In a small tube pump, two round cheek plates sit on an 8 mm shaft with 14 mm between their inner faces, and something has to hold them apart when an M4 screw in the shaft's end clamps the stack with about 2 kN. Three rollers, 10 mm in diameter and 13.6 mm long, turn between the cheeks, their centres 11 mm from the shaft's axis. They must never rub or be pinched. Drug may drip on it if a tube splits, and it is then wiped with chlorine cleaner. Each machine has three pumps, so 60 are needed a year.

The rollers' inner edges run 11 - 5 = 6 mm from the axis, so there is room for a plain sleeve round the shaft. I make it 11 mm outside, which leaves 0.5 mm to each roller, and bore it 8.1 mm to slide on.

Its length of 14 mm is the size that counts: it leaves the rollers 0.4 mm of end play however hard the screw is turned. So it must not creep, which rules out plastic. In 316 stainless, 2 kN on the end faces, about 33 mm² inside their 0.3 mm chamfers, is 60 MPa. That is well within its strength, and it resists the cleaner if that is wiped off. It is turned, drilled and parted off from bar.

CAD program (build123d, mm):

```python
"""Rotor spacer."""

from build123d import *

CHEEK_T = 3
CHEEKS_Z = (9, 26)


def outline(points, r=0):
    """A polygon; r rounds every corner, and a third number rounds its own."""
    with BuildSketch() as sketch:
        turn = sum(a[0] * b[1] - a[1] * b[0] for a, b in zip(points, [*points[1:], points[0]]))
        Polygon(*[p[:2] for p in (points if turn > 0 else points[::-1])], align=None)
        for p in points:
            if radius := p[2] if len(p) > 2 else r:
                fillet(sketch.vertices().sort_by_distance((*p[:2], 0))[0], radius)
    return sketch.sketch


def turned(profile):
    """Revolves a half section of (radius, z) about z."""
    revolve(Plane.XZ * outline(profile), Axis.Z)


def bush(bore, outside, z0, z1, edge=0.3):
    """Half section of a sleeve with broken outer edges."""
    return [(bore / 2, z0), (outside / 2 - edge, z0), (outside / 2, z0 + edge), (outside / 2, z1 - edge), (outside / 2 - edge, z1), (bore / 2, z1)]


ROTOR_SHAFT = 8
ROTOR_SPACER = bush(ROTOR_SHAFT + 0.1, 11, CHEEKS_Z[0] + CHEEK_T, CHEEKS_Z[1])

with BuildPart() as spacer:
    turned(ROTOR_SPACER)

result = spacer.part
```
